The front cap of a delivery vehicle is a large 3 mm ABS shell. High up it has nothing behind it but a cross bar of the cargo cage. Two of these parts tie the shell to that bar, so that it neither drums nor gives way when someone leans on it.

The datum is the bar's top face, on its centreline. The bar is a 25 mm square aluminium tube with a 2 mm wall, and has a 3.8 mm pilot on that centreline for a 4.8 mm tapping screw. The cargo hold's liner stands against the bar's rear face and rises past its top. The shell's inner face lies about 295 mm ahead and 27 mm below. It leans 27° from upright, lower edge outward, and faces 7° to the side.

The shell's place varies by a few millimetres from vehicle to vehicle, and in the sun it moves about 2 mm against the cage. Brackets lower down carry its weight and all vertical load. This part takes 200 N fore and aft. It is indoors but damp. 400 a year.

Since others carry the weight, a thin strip is enough: stiff fore and aft, soft up and down. I fold it from 2 mm 5052-H32 sheet, which bends without cracking, and powder coat it. Laser cutting and one bend need no special tool at 400 a year.

The foot is 282 mm long. Its rear end lies flat on the bar, and the rest spans to the shell. Its slot lets the strip slide 6 mm, which takes up the shell's scatter before the screw is tightened. With the bed in place the bend belongs 295 − 21 = 274 mm ahead of the screw, so the slot's middle is 274 mm from the bend, and the strip slides 3 mm either way. With its middle 5 mm nearer the bend, even an 8 mm slide would leave the screw at the slot's rear end, and the strip couldn't follow a shell that lies further out. The liner is 12.5 mm behind the screw, so the foot ends only 8 mm behind the slot's middle: slid right back, it stays 12.5 − 8 − 3 = 1.5 mm clear. As the strip stands 7° askew, one corner of a square end would reach 35 mm × sin 7° = 4 mm further and strike the liner. The rear edge therefore slopes forward from the middle, by 5 mm at either side, and no corner reaches further back than the middle. The flange turns down 45 mm at 27.3°, parallel to the shell, and has room for a bed of elastic adhesive 28 mm high and 6 mm thick. That bed takes the 2 mm of movement.

The push acts about 31 mm below the foot: 200 N × 31 mm = 6.2 N m. Beside the slot, where 64 mm of the 70 mm width are left, that makes 145 MPa, under the sheet's yield of about 190 MPa.

The slot runs along the push, so only friction holds the strip there. A 4.8 mm tapping screw in a 2 mm aluminium wall clamps with about 1 kN at best: 1000 N × 0.2 = 200 N, with nothing in hand. So I ask the bar's designer for an M5 blind rivet nut in place of the pilot, in a 7 mm hole in the top wall, with a small countersunk head that lets the foot lie flat. This part isn't to be fitted without it. An M5 screw with a washer fits the slot, clamps with 2 kN and holds 2000 N × 0.2 = 400 N, twice the push.

The part in build123d (millimetres):

```python
"""Front cap stay.

The origin is at the bend, level with the bar's top face, and not on the bar's centreline.
x points toward the shell and z up; the slot's middle is at x = -274.
"""

import math
from build123d import *

BRACKET_W = 36
BRACKET_T = 2
STAY_HOLE = 8  # from the foot's end to the slot's middle
STAY_SLIDE = 6  # of an M5 screw, into a rivet nut in the bar
REAR_SLOPE = 5  # the foot's rear corners lie so far forward of its middle, clear of the liner
WIDE_W = 70
BRACKETS = {  # lean, flange, foot, width
    "Upper side bracket": (2.3, 62, 100, BRACKET_W),
    "Lower side bracket": (2.2, -45, 100, BRACKET_W),
    "Fascia bracket": (7.5, -39, 100, BRACKET_W),
    "Cap bracket": (9.5, 62, 100, WIDE_W),
    "Apron bracket": (-5, 50, 83, WIDE_W),
    "Front cap stay": (27.3, -45, 282, WIDE_W),
    "Rear cap stay": (22.2, -45, 285, WIDE_W),
}
ADD = Mode.ADD
CUT = Mode.SUBTRACT
PLAN = Plane.XY
SIDE = Plane.XZ


def tan(degrees):
    return math.tan(math.radians(degrees))


def outline(*corners):
    """A polygon; a third number rounds that corner."""
    with BuildSketch() as sketch:
        Polygon(*[c[:2] for c in corners], align=None)
        for u, v, radius in (c for c in corners if len(c) > 2 and c[2]):
            fillet(sketch.vertices().sort_by_distance((u, v, 0))[0], radius)
    return sketch.sketch


def about(middle, size):
    return middle - size / 2, middle + size / 2


def slot(a, b, width):
    with BuildSketch() as sketch:
        SlotCenterPoint(((a[0] + b[0]) / 2, (a[1] + b[1]) / 2), tuple(b), width)
    return sketch.sketch


def folded(line, thickness, radius=None):
    """The section of a bent sheet: the metal lies to the left of the line."""
    radius, points = radius or thickness, [Vector(p) for p in line]
    ways = [(b - a).normalized() for a, b in zip(points, points[1:])]
    near, far = [], []
    for point, a, b in zip(points, ways[:1] + ways, ways + ways[-1:]):
        turn = a.cross(b).Z
        across = point + Vector(-a.Y - b.Y, a.X + b.X) * (thickness / (1 + a.dot(b)))
        radii = (0, 0) if abs(turn) < 1e-9 else (radius + thickness, radius) if turn > 0 else (radius, radius + thickness)
        near.append((point.X, point.Y, radii[0]))
        far.append((across.X, across.Y, radii[1]))
    return outline(*near, *reversed(far))


def prism(sketch, plane, span, mode=ADD):
    extrude(plane.offset(min(span)) * sketch, max(span) - min(span), dir=plane.z_dir, mode=mode)


name = "Front cap stay"

lean, flange, foot, width = BRACKETS[name]
line = [(-foot, 0), (0, 0), (-flange * tan(lean), flange)] if flange > 0 else [(-flange * tan(lean), flange), (-BRACKET_T * tan(lean), BRACKET_T), (-foot, BRACKET_T)]
with BuildPart() as part:
    prism(folded(line, BRACKET_T), SIDE, about(0, width))
    prism(slot(*[(x, 0) for x in about(STAY_HOLE - foot, STAY_SLIDE)], 6), PLAN, (0, BRACKET_T), CUT)
    # The rear edge slopes forward from its middle; the cut runs on past both sides
    prism(outline((-foot, 0), (2 * REAR_SLOPE - foot, width), (-foot - 10, width), (-foot - 10, -width), (2 * REAR_SLOPE - foot, -width)), PLAN, (0, BRACKET_T), CUT)

result = part.part
```
